This piece is top and face of an indoor drawing robot for children (50,000 a year) and lies in a frame 77.2 wide with its sill at z 9.4, on a ledge at z 53.5; millimetres from the floor under the marker, x left, y back, face at y −44.5, rear edge at y 39. It offers 8 mm brick studs at x ±4, ±12, y −16, −24, pin holes 7.8 long at (±32, ±32) and (±24, 0 and ±8), and holds a 60 × 29 lens centred at z 29.2, two light guides glued over the foot (z 47.7) of the bosses at x ±24 by sockets 8 × 24 and 1.2 deep, keys of 48 × 15.4 at y 26 with 1.6 thick tabs holed 1.8 at (±12.8, −13 and −17), and a duct to a microphone at x −9.4, z 13, y −42. Screws of 2.2 rise at (±36, ±36) from z 43.1, a 14.6 marker passes the middle, and 110 N on the studs must reach its tube (top z 47) and a strut at y −31.6, z 48; the face takes 50 N.

Face and top are one ABS moulding with a 2 mm wall, joined by a 13 mm bend, so no seam runs along the corner that children grip; only the joints with the frame cross it, one at each side. The edges lean in 0.1 mm for draft.

The skin alone is too soft for 110 N. Three ribs run from the marker's collar to the bend and rest on the strut at z 48. At the middle of their 22 mm span, 110 × 22 / 4 = 605 N mm on about 37 mm³ gives 16 MPa.

Pin holes sit in bosses 8 mm across; the three on each side share one long boss. The corner screws cut their thread in cored posts that reach down to z 43.1. The lens lies in a rebate 1 mm deep, so a push on it presses it home. Four 1.6 mm pegs pass the keys' tabs and are melted to 3 mm heads, which needs no screws in the low space. Thin walls behind the face form the microphone's duct.

CAD program (CadQuery, mm):

```python
"""Cover."""

import math
import cadquery as cq

DRAFT = 0.6
SLOPE = math.tan(math.radians(DRAFT))
WALL = 2
GAP = 0.1  # between mouldings that lie side by side
LEAD = 0.3  # lead-in chamfers
STAKE_D, STAKE_H, PEG_D = 3, 0.7, 1.6  # heat-staked pegs and their heads
HALF = 44
FRONT = -44.5
BACK = 44.5
UNDER = 8
TOP = 55.5
BEND_R = 13
CORNER_R = 8.5
COVER_HALF = 38.5
COVER_FOOT = 9.5
COVER_FOOT_R = 3.5
BEND_Y = FRONT + BEND_R
BEND_Z = TOP - BEND_R
CEILING = TOP - WALL
FACE_IN = FRONT + WALL
SHELL_WALL = 1.8
FLOOR = UNDER + SHELL_WALL
LEAN = 0.1
TOP_RIBS, TOP_RIB_W, TOP_RIB_FOOT = (-5, 0, 5), 1.4, 48  # under the studs
PITCH = 8
STUD_D, STUD_H = 4.8, 1.8
PIN_D, PIN_LONG, PIN_SINK_D, PIN_SINK = 4.85, 7.8, 6.2, 0.8
PIN_BOSS = 7.8
STUDS = [((i - 1.5) * PITCH, -j * PITCH) for i in range(4) for j in (2, 3)]
LAMP_X = 3 * PITCH
LAMPS = [(s * LAMP_X, j * PITCH) for s in (-1, 1) for j in (-1, 0, 1)]
QUARTERS = [(1, 1), (-1, 1), (-1, -1), (1, -1)]
CORNER_PINS = [(s * 4 * PITCH, t * 4 * PITCH) for s, t in QUARTERS]
BOSS = 4.4
CASE_PILOT = 1.8
CASE_AT = 36
CASE_SCREWS = [(s * CASE_AT, t * CASE_AT) for s, t in QUARTERS]
WELL_TOP = 41.5
BORE_D, COLLAR_Z = 16.5, 47
LENS_W = 60
LENS_H = 29
LENS_R = 6
LENS_Z = 29.2
LENS_SEAT, LENS_LAP = FRONT + 1, 1
FACE_BOARD_Y = FACE_IN + 0.5
SOUND_AT, SOUND_W = (-9.4, 13), 3  # the microphone's port, and its duct to the underside
KEY_Y = 26
KEY_DEEP = 15.4
KEY_HALF = 24
KEY_R = 4.5
KEY_GAP = 0.4
ANCHOR_Y = -15
ANCHOR_W = 8
ANCHOR_T = 1.6
KEY_PEGS = [(s * 12.8, ANCHOR_Y + t * ANCHOR_W / 4) for s, t in QUARTERS]
DECK_T = 1.6
EAR_TOP = WELL_TOP + DECK_T


def oblong(x0, x1, y0, y1):
    return cq.Sketch().push([((x0 + x1) / 2, (y0 + y1) / 2)]).rect(x1 - x0, y1 - y0).reset()


def turned(profile, places=((0, 0),)):
    """Revolves a profile of (radius, height) about the vertical, at each place."""
    plain = cq.Workplane("XZ").polyline(profile).close().revolve(360, (0, 0), (0, 1)).val()
    return cq.Workplane("XY").pushPoints(places).eachpoint(lambda loc: plain.moved(loc))


def post(d, start, end, places=((0, 0),)):
    """Round posts or cored holes, d across at start."""
    return turned([(0, start), (d / 2, start), (d / 2 - SLOPE * abs(end - start), end), (0, end)], places)


def pilot(d, start, end, places):
    """Cored holes for screws that form their own thread, d across at half depth."""
    taper = SLOPE * abs(end - start) / 2
    return turned([(0, start), (d / 2 + LEAD, start), (d / 2 + taper, start + LEAD), (d / 2 - taper, end), (0, end)], places)


def pin_holes(face, places):
    """Technic pin holes, counterbored at both ends; their core pins meet half-way."""
    back, bore, sink = face - PIN_LONG, PIN_D / 2 + SLOPE * (PIN_LONG / 2 - PIN_SINK), PIN_SINK_D / 2
    return turned([(0, face), (sink + 0.03, face), (sink, face - PIN_SINK), (bore, face - PIN_SINK), (PIN_D / 2, face - PIN_LONG / 2),
                   (bore, back + PIN_SINK), (sink, back + PIN_SINK), (sink + 0.03, back), (0, back)], places)


def top_view(depth, front):
    """The skin seen from above, depth under its sides and back."""
    return oblong(depth - HALF, HALF - depth, front, BACK - depth).vertices(">Y").fillet(CORNER_R - depth)


def front_view(half, foot, r, top=BEND_Z):
    """An outline of the face with its lower corners rounded."""
    return oblong(-half, half, foot, top).vertices("<Y").fillet(r)


staked = True

# face, bend and top; the edges lean in for draft
outer, inner = COVER_HALF - LEAN, COVER_HALF
inwards = cq.Location(cq.Vector(0, 0, -WALL))
cover = (
    cq.Workplane("XZ", origin=(0, FRONT, 0))
    .placeSketch(
        front_view(outer, COVER_FOOT, COVER_FOOT_R),
        front_view(inner, COVER_FOOT, COVER_FOOT_R).moved(inwards),
    )
    .loft(ruled=True)
)
bend = (
    cq.Workplane("XZ", origin=(0, BEND_Y, BEND_Z))
    .polyline([(outer, BEND_R), (inner, BEND_R - WALL), (-inner, BEND_R - WALL), (-outer, BEND_R)])
    .close()
    .revolve(90, (0, 0), (1, 0))
)
top = (
    cq.Workplane("XY", origin=(0, 0, TOP))
    .placeSketch(top_view(HALF - outer, BEND_Y), top_view(HALF - inner, BEND_Y).moved(inwards))
    .loft(ruled=True)
)
cover = cover.union(bend).union(top)

# studs
studs = (
    cq.Workplane("XY", origin=(0, 0, TOP))
    .pushPoints(STUDS)
    .circle(STUD_D / 2)
    .extrude(STUD_H)
    .edges(">Z")
    .fillet(0.25)
)
cover = cover.union(studs)

# ribs from the marker's collar to the bend
rib_end = 1 - BORE_D / 2
ribs = (
    cq.Workplane("XY", origin=(0, 0, CEILING + 0.3))
    .pushPoints([(x, (FRONT + rib_end) / 2) for x in TOP_RIBS])
    .rect(TOP_RIB_W, rib_end - FRONT)
    .extrude(TOP_RIB_FOOT - CEILING - 0.3, taper=DRAFT)
)
depth = WALL - 0.2
under_skin = (
    cq.Workplane("XY", origin=(-HALF, FRONT + depth, 0))
    .box(2 * HALF, BACK - FRONT - depth, TOP - depth, centered=False)
    .edges("|X and <Y and >Z")
    .fillet(BEND_R - depth)
)
cover = cover.union(ribs.intersect(under_skin))

# bosses for pins, marker and case screws
lamp_bosses = (
    cq.Workplane("XY", origin=(0, 0, CEILING))
    .pushPoints([(-LAMP_X, 0), (LAMP_X, 0)])
    .slot2D(2 * PITCH + PIN_BOSS + 0.2, PIN_BOSS + 0.2, 90)
    .extrude(TOP - PIN_LONG - CEILING, taper=DRAFT)
)
cover = (
    cover.union(post(PIN_BOSS + 0.2, CEILING + 0.5, TOP - PIN_LONG, CORNER_PINS))
    .union(lamp_bosses)
    .union(post(BORE_D + 3.2, CEILING, COLLAR_Z))
    .union(post(BOSS + 0.2, CEILING - 0.3, EAR_TOP, CASE_SCREWS[2:]))
    .union(post(BOSS + 0.2, CEILING, EAR_TOP, CASE_SCREWS[:2]))
    .cut(pilot(CASE_PILOT, EAR_TOP, CEILING - 1.5, CASE_SCREWS))
    .cut(pin_holes(TOP, CORNER_PINS + LAMPS))
    .cut(post(BORE_D, TOP, COLLAR_Z))
)

# opening and pegs for the keys
key_opening = (
    cq.Workplane("XY", origin=(0, KEY_Y, CEILING))
    .rect(2 * KEY_HALF + KEY_GAP, KEY_DEEP + KEY_GAP)
    .extrude(WALL)
    .edges("|Z")
    .fillet(KEY_R + KEY_GAP / 2)
)
# As moulded the pegs are longer; a hot tool then forms that length into a head.
head = STAKE_D if staked else PEG_D
pegs = cq.Workplane("XY", origin=(0, 0, CEILING)).pushPoints(KEY_PEGS).circle(PEG_D / 2).extrude(-ANCHOR_T)
heads = (
    cq.Workplane("XY", origin=(0, 0, CEILING - ANCHOR_T))
    .pushPoints(KEY_PEGS)
    .circle(head / 2)
    .extrude(-STAKE_H * (STAKE_D / head) ** 2)
)
cover = cover.cut(key_opening).union(pegs).union(heads)

# rebate and opening for the lens
rebate = (
    cq.Workplane("XZ", origin=(0, FRONT, LENS_Z))
    .rect(LENS_W + 2 * GAP, LENS_H + 2 * GAP)
    .extrude(FRONT - LENS_SEAT)
    .edges("|Y")
    .fillet(LENS_R + GAP)
)
opening = (
    cq.Workplane("XZ", origin=(0, FRONT, LENS_Z - LENS_LAP / 4))
    .rect(LENS_W - 2 * LENS_LAP, LENS_H - 1.5 * LENS_LAP)
    .extrude(-WALL - 1)
    .edges("|Y")
    .fillet(LENS_R - LENS_LAP / 2)
)
cover = cover.cut(rebate).cut(opening)

# the walls of the microphone's duct
(x, z), foot = SOUND_AT, FLOOR + GAP
duct_deep = FACE_BOARD_Y - GAP - FACE_IN
duct = (
    cq.Workplane("XZ", origin=(x, FACE_IN, foot))
    .rect(SOUND_W + 2, z + 2 - foot, centered=(True, False))
    .extrude(-duct_deep)
    .moveTo(0, 0)
    .rect(SOUND_W, z + 1 - foot, centered=(True, False))
    .cutBlind(-duct_deep)
)
cover = cover.union(duct)

result = cover
```
